- Carries torque from a geared motor to a bevel gearbox in the lifting drive of a foam cutter.
- Datum: the middle of the motor unit's hollow output. Another shaft ends 0.5 mm before it.
- The output's 20 mm keyed bore continues to 43 mm.
- The gearbox's 20 mm keyed bore runs from 654 mm to its closed end at 701 mm. A set screw bears on the shaft at 660 mm.
- Both keyways suit a 6 x 6 mm key to DIN 6885 and face the same way.
- The shaft goes in lengthwise by hand.
- Torque: 16 N m in normal use, 48 N m if the rest of the drive jams and the motor gives its peak, 1.5 times its rated torque; 187 rpm, reversing.
- 60 a year.

Both bores are 20 mm, so bright drawn C45 bar of that size needs no turning. It is sawn to 700 mm, which leaves 0.5 mm at each end and fills both bores.

The keyways are the weak section. Taking only the 16.5 mm of steel left under them, 48 N m gives 54 MPa. The twist over the full length is about 1.5 degrees, which hardly matters to a lifting screw.

Each keyway is 6 mm wide, 3.5 mm deep and 20 mm long, and starts 4 mm from the end. At 48 N m its key bears with about 137 MPa, which C45 takes. The gearbox's set screw then meets plain round shaft, well clear of the keyway.

Both keyways are milled in one set-up, so they line up. The ends are chamfered by 0.5 mm to enter the bores without scoring them. A blackened finish protects the steel and adds almost nothing to the diameter.

The part in OpenSCAD (millimetres):

```openscad
// Tail shaft, along x, with its keyways on top. The origin is the shaft's middle, 350.5 mm from the brief's datum; +x points to the gearbox.

$fn = 96;

SIDES = [-1, 1];
TOP_MEMBER = 40;
TOP_MEMBER_YS = [for (k = [0:3]) -2100 + 1570 * k];
SCREW_Y = 3420;
SHAFT_D = 20;
SHAFT_CHAMFER = 0.5;
QUILL = 45;
REDUCER_W = 88;
REDUCER_Y = TOP_MEMBER_YS[3] + TOP_MEMBER / 2 + REDUCER_W / 2;
SHAFT_GAP = 1;
TAIL_SHAFT = SCREW_Y - QUILL - REDUCER_Y - SHAFT_GAP;
KEY = [6, 3.5, 20];  // DIN 6885 for the 20 mm shaft (width, depth in the shaft, length)
KEY_END = 4;  // from a keyway to the end of its shaft

// A DIN 6885 keyway in a shaft; the shaft's axis is x, z points toward the key.
module key_seat(d) {
    w = KEY[0];
    depth = KEY[1];
    long = KEY[2];
    translate([0, 0, d / 2 - depth])
        linear_extrude(d)
            hull()
                for (s = SIDES)
                    translate([s * (long - w) / 2, 0])
                        circle(d = w);
}

function key_spots(long) = [for (s = SIDES) s * (long / 2 - KEY_END - KEY[2] / 2)];

module chamfered_rod(r, long, c) {
    hull() {
        cylinder(r = r, h = long - 2 * c, center = true);
        cylinder(r = r - c, h = long, center = true);
    }
}

d = SHAFT_D;
long = TAIL_SHAFT;
seats = key_spots(TAIL_SHAFT);

difference() {
    rotate([0, 90, 0])
        chamfered_rod(d / 2 - 0.01, long, SHAFT_CHAMFER);
    for (x = seats)
        translate([x, 0, 0])
            key_seat(d);
}
```
